At the upper end of a robot's upper arm, a thin tube has to meet the elbow's housing. Design the piece between them. The plane where it touches the elbow is z = 0, with the tube below; sizes in mm.

- Tube: 102 outside, 2.5 wall, aluminium, painted.
- Elbow: a bore of 74, free for 8 above z = 0, and a rim of 86 diameter.
- A clamp ring, 103 outside, fills z = -3.8 to 4.2. Its lip reaches in to 81.6 diameter. It bears on this piece at 1.4 below the seam at 86 diameter, sloping 20° downward to the inside.
- A 3 mm pin, 8 long, sets the elbow's angle. It points outward at z = 2.5 and stands 1.5 proud, in line with the keyway of the foot, the fitting in the tube's lower end.
- A wire harness with plugs needs 40 free in the middle.
- Loads: up to 190 N m at peak, in twist or in bending.

Eighty are needed each year.

Everything about this piece is round except one pin hole, so it is turned from 6061-T6, the light alloy that also suits the tube.

Welding would soften and warp a 2.5 mm wall, so I bond it. A plug of 96.8 mm diameter enters the tube by 25 mm and leaves 0.1 mm a side for adhesive. At 190 N m of twist the bond sees 190,000 / (2π × 48.4² × 25) = 0.5 MPa, and about twice that in bending. A collar 3 mm thick, flush with the tube, stops the plug.

On the elbow's side a spigot of 73.9 mm rises 6 mm into the bore and centres the housing. Below it lies the rim with its 20° flank, then a groove of 81 mm for the ring's lip.

The bore is 56 mm, which passes the plugs and leaves the spigot a wall of 9 mm. The pin's hole is 7 mm deep and stays blind. The pin decides where the elbow points, so a jig holds it in line while the piece is bonded in.

The part in OpenSCAD (millimetres):

```openscad
// Upper arm head. Bonded into the tube's upper end, in a jig that holds its key in line with the foot's keyway; it has the same rim and spigot as the output flanges of the robot's medium joints. z = 0 lies 4.5 below the plane where it touches the elbow.

$fn = 192;
eps = 0.01;

LEAD = 0.5;  // lead-in chamfer
LINK_PLAY = 0.1;  // of the large pilots in a housing
DOWEL_FIT = 0.02;  // a dowel's hole is reamed so much under size in one piece, and so much over in the other
GAP = 1;  // running gap at each joint line

// a joint ring is a clamp in two halves, whose sloping flank draws a link onto its output
RING_FLANK = 20;
RING_AIR = 0.3;

// a pin in the spigot
LINK_KEY_D = 3;
LINK_KEY_LENGTH = 8;
LINK_KEY_PROUD = 1.5;
LINK_KEY_Z = 2.5;

SPIGOT_WALL = 9;

// medium joint
ring_w = 8;
rim = 86;  // outside of the two rims that the ring clamps
grip = [2.5, 1.4];  // their height, and the thickness of the output's
spigot = 74;  // pilot of the next link on the output flange
flange_top = GAP + ring_w;
seam = GAP + (ring_w - 1) / 2;
groove = rim - 2 * grip[0];
spigot_top = flange_top + 1.5;

// upper tube
tube_d = 102;
tube_wall = 2.5;
tube_lap = 25;

// of the fittings: between tube and ring, and inside the tube
TUBE_COLLAR = 3;
TUBE_WEB = 6;

KEY_DEPTH = LINK_KEY_LENGTH - LINK_KEY_PROUD + 0.5;
HEAD_FACE = GAP - 2 * RING_AIR;

plug = tube_d - 2 * tube_wall - 0.2;
start = HEAD_FACE - TUBE_COLLAR;
web = HEAD_FACE - TUBE_WEB;
bore = spigot - 2 * SPIGOT_WALL;
spigot_d = spigot - LINK_PLAY;

// The point at this distance from a toward b.
function toward(a, b, distance) = a + distance * (b - a) / norm(b - a);

// The height at diameter d of the sloping back of an output's rim.
function flank(d) = seam - grip[1] - (rim - d) / 2 * tan(RING_FLANK);

// The half section of a round piece, from corners [diameter, z] or [diameter, z, chamfer].
module half_section(corners) {
    n = len(corners);
    points = [for (c = corners) [c[0] / 2, c[1]]];
    polygon([
        for (i = [0 : n - 1])
            each (len(corners[i]) > 2
                ? [toward(points[i], points[(i + n - 1) % n], corners[i][2]),
                   toward(points[i], points[(i + 1) % n], corners[i][2])]
                : [points[i]])
    ]);
}

module drill_blind(d, depth) {
    rotate_extrude()
        half_section([[0, eps], [d, eps], [d, -depth], [0, -depth - 0.3 * d]]);
}

// The link key marks an output's zero.
module key_place() {
    translate([spigot_d / 2, 0, seam + LINK_KEY_Z])
        rotate([0, 90, 0])
            children();
}

difference() {
    rotate_extrude()
        half_section([
            [groove, HEAD_FACE],
            // What a link stands on: the rim for the joint ring, and the spigot.
            [groove, flank(groove)],
            [rim, flank(rim)],
            [rim, seam, 0.3],
            [spigot_d, seam],
            [spigot_d, spigot_top, LEAD],
            [bore, spigot_top, LEAD],
            [bore, web, LEAD],
            [plug - 5, web, 2],
            [plug - 5, start - tube_lap, LEAD],
            [plug, start - tube_lap, 1],
            [plug, start],
            [tube_d, start],
            [tube_d, HEAD_FACE, 0.3]
        ]);
    key_place()
        drill_blind(LINK_KEY_D - DOWEL_FIT, KEY_DEPTH);
}
```
